Our cargo robot's hull is an open steel trough. This part closes it, and is also the floor that the load stands on.

Datum: the hull's centre at load-floor level; x across, y along. The hull measures 700 x 1,420 mm outside. A foam seal runs round its rim, 5 to 15 mm in from the edge, and the rim lies 5.5 mm below the datum. Ten M8 bolts come from above, at x = -316 and +316 with y = -115 and 115, and at y = -676 and +676 with x = -230, 0 and 230. Each runs into a weld nut under a 30 mm square steel lug on the rim, whose top lies 1.5 mm below the datum. Expect a few millimetres of scatter in the welded hull. Five ribs, 235 mm apart, will support the floor from below.

It carries 1,500 N of crates. When the hull twists, each side bolt passes on 1.2 kN of shear. Switches on the hull's outside start 42 mm below the datum. Rain and mud are normal. One per robot, 200 a year.

A flat sheet is stiff in its own plane, which is what an open trough lacks. With ribs every 235 mm, 1.5 mm of S235 is enough for a floor, and at about 14 kg the deck can still be lifted off.

All four edges are bent down into a 36 mm skirt. It stiffens the rim and laps the hull by 30 mm, so rain and thrown mud don't reach the seal directly. It ends 6 mm above the switches. Outside, the deck measures 708 x 1,430 mm, so the skirt clears the hull by 2.5 mm at the sides and 3.5 mm at the ends, which allows for welding scatter.

The ten bolt holes are 11 mm for the same reason. Bolts in such loose holes carry shear only by clamping, so they need wide steel washers and firm tightening. They draw the sheet down on the steel lugs, not on the foam. The holes lie inside the seal, where rain on the floor would run through them into the hull, so non-setting sealant must go under each bolt's head and washer.

One laser-cut blank and four bends make it. The corners stay open, and the skirt's lower corners are rounded to 3 mm.

The model, in FreeCAD:

```python
"""Deck. The load floor lies on z = 0; its skirt laps over the hull."""

import FreeCAD as App
import Part
from FreeCAD import Vector

HULL_L = 1420
HULL_W = 700
SKIRT = 36
DECK_T = 1.5
SKIRT_PLAY = 2.5  # a side
DECK_W, DECK_L = HULL_W + 2 * (SKIRT_PLAY + DECK_T), HULL_L + 10
DECK_BOLT_INSET, DECK_BOLT_HOLE, DECK_BOLT_XS, DECK_BOLT_YS = 34, 11, (-230, 0, 230), (-115, 115)  # the inset is from the hull's edge
SHEET_CORNER = 3


def rounded_block(width, length, top, radius):
    """A block from the skirt's lower edge up to top, its two upper edges along y rounded."""
    block = Part.makeBox(width, length, top + SKIRT, Vector(-width / 2, -length / 2, -SKIRT))
    edges = [e for e in block.Edges
             if abs(e.CenterOfMass.z - top) < 0.01 and abs(abs(e.CenterOfMass.x) - width / 2) < 0.01]
    return block.makeFillet(radius, edges)


def bent_channel(width, length, thickness, radius):
    """A channel of bent sheet along y, open below; each bend has the inside radius."""
    outside = rounded_block(width, length, 0, radius + thickness)
    inside = rounded_block(width - 2 * thickness, length, -thickness, radius)
    return outside.cut(inside)


DECK_BOLTS = [App.Rotation(Vector(0, 0, 1), turn + half).multVec(Vector(across / 2 - DECK_BOLT_INSET, at, 0))  # +x points at the nearest wall
              for half in (0, 180) for turn, across, row in ((0, HULL_W, DECK_BOLT_YS), (90, HULL_L, DECK_BOLT_XS)) for at in row]

bend = 2 * DECK_T
sides = bent_channel(DECK_W, DECK_L - 2 * bend, DECK_T, DECK_T)
ends = bent_channel(DECK_L, DECK_W - 2 * bend, DECK_T, DECK_T).rotated(Vector(0, 0, 0), Vector(0, 0, 1), 90)
deck = sides.fuse(ends).removeSplitter()

# the lower corners of the skirt
corners = [e for e in deck.Edges if abs(e.CenterOfMass.z + SKIRT) < 0.01 and e.Length < 2 * DECK_T]
deck = deck.makeFillet(SHEET_CORNER, corners)

deck = deck.cut([Part.makeCylinder(DECK_BOLT_HOLE / 2, DECK_T, p - Vector(0, 0, DECK_T)) for p in DECK_BOLTS])

result = deck
Part.show(result)
```
